On an exoskeleton's lower leg, a carriage runs along a bar, carries the boot and is moved by two actuators. Heights count from the actuators' common 6 mm pin, depths from the guide blocks' mounting plane toward the bar. The two blocks, 32 mm wide with M3 holes 25 x 25 mm, sit at heights 30 and 92 mm, their centreline 52 mm in front of the pin. The actuators' eyes, 8 mm wide, sit at depths -5 and 53 mm, and each pushes or pulls 1.9 kN. At pin height, a 10 mm stop dowel enters the side of the 22 mm wide bar at depth 24 mm, and at depth 37 mm a 6 x 3 mm magnet must face a sensor on the bar's far side. The boot's bracket has four M5 screws, 5 and 21.5 mm behind the centreline and 16 mm apart in height. Its middle must be settable from 45 mm above the pin to 51 mm below, in 16 mm steps. Two M3 screws, 22 mm in front of the centreline at heights 11 and -5 mm, hold a ring plate on the same face as the bracket. An M5 stud from behind locks the pin at depth 37 mm. Ten a year.

The guide blocks need a flat plate and the pin needs support on both sides of the bar, so the part is an angle: an 8 mm plate with a 9 mm wall. Milling both from one block of 6061-T6 avoids a joint between blocks and pin.

The wall starts 17 mm from the centreline, 1 mm clear of the blocks. At the pin it is 49.2 mm deep, which brings its faces within 4.4 mm of the eyes' middles and keeps the bending of the 6 mm pin low. It also holds the stop dowel and the magnet.

Eight rows of M5 threads give the bracket seven positions. Lower down, the wall runs on as a rib behind the rear column of holes, and the threads there go 9 mm deep. The M3 heads are sunk 3.5 mm, so the bracket lies flat over them.

The model, in CadQuery:

```python
"""Slider.

x runs backward from the blocks' centreline, y from the plate toward the bar, z up from the knee's axis.
The actuators' pin lies at x = 52, z = -273, and the blocks' mounting plane at y = -21.9.
"""

import cadquery as cq

LONG_PIN, SHORT_PIN = (79, -27, -169), (37, 31, -306)  # the actuators' upper pins, from the hip; only their y is used here
SLIDER_PIN = (52, 0, -273)  # on the shank
BALL_BORE = 6
BALL_EYE_GAP = 8.8
PIVOT_PLAY = 0.1
THIGH_SIDE = 30
DOWEL_FIT = 0.02
KNEE_BUSH = 9
BAR_WIDTH = 22
BAR_THICKNESS = 16
BAR_FACE = KNEE_BUSH + PIVOT_PLAY - THIGH_SIDE / 2
BAR_MIDDLE = BAR_FACE + BAR_THICKNESS / 2
BLOCK_Z = (-243, -181)
BLOCK_HEIGHT = 16
BLOCK_PATTERN = 25
BLOCK_TOP = BAR_FACE - BLOCK_HEIGHT
STOP_D = 10
STOP_LENGTH = 30
STOP_DEPTH = 6
SLIDER_FACE, SLIDER_WALL, SLIDER_NOSE, LOCK_STUD_Y = BLOCK_TOP - 8, (17, 26), 9, 15
RING_SCREWS = [(-22, -262), (-22, -278)]
BOOT_ARM_Z, BOOT_ARM_THICKNESS = -228, 26
SIZE_STEP, SIZE_ROWS, SIZE_COLUMNS, SLIDER_TAIL_X = 16, 8, (5, 21.5), 0
BOOT_ARM_ROWS = (BOOT_ARM_Z - SIZE_STEP / 2, BOOT_ARM_Z + SIZE_STEP / 2)
SIZE_HOLES = [(x, BOOT_ARM_ROWS[1] - k * SIZE_STEP) for k in range(SIZE_ROWS) for x in SIZE_COLUMNS]
PITCH = {2: 0.4, 2.5: 0.45, 3: 0.5, 4: 0.7, 5: 0.8, 6: 1, 8: 1.25, 12: 1.75}
CLEAR = {2.5: 2.9, 3: 3.4, 4: 4.5, 5: 5.5, 6: 6.6, 8: 9}


def extrude_y(points, y0, y1):
    """A prism through (x, z) corners; a third number rounds that corner."""
    body = cq.Workplane("XZ", origin=(0, y0, 0)).polyline([p[:2] for p in points]).close().extrude(y0 - y1)
    for u, v, radius in [p for p in points if len(p) > 2]:
        body = body.edges(cq.selectors.NearestToPointSelector((u, (y0 + y1) / 2, v))).fillet(radius)
    return body


BLOCK_SCREWS = [(x * BLOCK_PATTERN / 2, z * BLOCK_PATTERN / 2) for x in (-1, 1) for z in (-1, 1)]
SLIDER_SCREWS = [(x, block + z) for block in BLOCK_Z for x, z in BLOCK_SCREWS]
STOP_TIP = BAR_WIDTH / 2 - STOP_DEPTH + 0.5

(x, _, z), (inner, outer) = SLIDER_PIN, SLIDER_WALL
near, far = LONG_PIN[1] + BALL_EYE_GAP / 2, SHORT_PIN[1] - BALL_EYE_GAP / 2
foot, waist, top = z - SLIDER_NOSE, BOOT_ARM_Z + BOOT_ARM_THICKNESS / 2, BLOCK_Z[1] + BLOCK_PATTERN / 2 + 6
tail, wall_top = SIZE_HOLES[-1][1] - 6, BLOCK_Z[0] + 2
in_wall = [(u, v) for u, v in SIZE_HOLES if u > inner and v < wall_top]
in_plate = [at for at in SIZE_HOLES if at not in in_wall]
plate_depth = BLOCK_TOP - SLIDER_FACE

plate = extrude_y([(-29, foot, 2), (SLIDER_TAIL_X, foot, 10.5), (SLIDER_TAIL_X, tail, 2), (outer, tail), (outer, waist), (inner, top, 3), (-inner, top, 3),
                   (-inner, waist, 10.5), (-29, BLOCK_Z[0], 2)], SLIDER_FACE, BLOCK_TOP)
# its wall runs on as a rib behind the size holes
wall = extrude_y([(inner, tail), (outer, tail), (outer, foot, 10.5), (x + SLIDER_NOSE, foot, 4), (x + SLIDER_NOSE, z + SLIDER_NOSE, 4), (outer, z + SLIDER_NOSE, 10.5),
                  (outer, wall_top), (inner, wall_top)], near, far)
slider = plate.union(wall)

slider = (
    slider.copyWorkplane(cq.Workplane("XZ", origin=(0, near, 0)))
    .pushPoints([(x, z)])
    .cskHole(BALL_BORE, BALL_BORE + 0.6, 90, depth=far - near)
)
slider = (
    slider.copyWorkplane(cq.Workplane("YZ", origin=(x + SLIDER_NOSE, 0, 0)))
    .pushPoints([(LOCK_STUD_Y, z)])
    .hole(5, SLIDER_NOSE)
)
slider = (
    slider.copyWorkplane(cq.Workplane("ZY", origin=(inner, 0, 0)))
    .pushPoints([(z, BAR_MIDDLE)])
    .cskHole(STOP_D - DOWEL_FIT, STOP_D + 0.6, 90, depth=STOP_TIP + STOP_LENGTH - inner)
    .pushPoints([(z, LOCK_STUD_Y)])
    .hole(6.1, 3)  # the slide sensor's magnet
)
slider = (
    slider.copyWorkplane(cq.Workplane("XZ", origin=(0, SLIDER_FACE, 0)))
    .pushPoints(SLIDER_SCREWS)
    .cboreHole(CLEAR[3], 6.2, 3.5, depth=plate_depth)
    .pushPoints(in_plate)
    .hole(5, plate_depth)
    # blind tapped holes, drilled three pitches deeper than their thread
    .pushPoints(in_wall)
    .cboreHole(5 - PITCH[5], 5, 9, depth=9 + 3 * PITCH[5])
    .pushPoints(RING_SCREWS)
    .hole(3, plate_depth)
)

result = slider
```
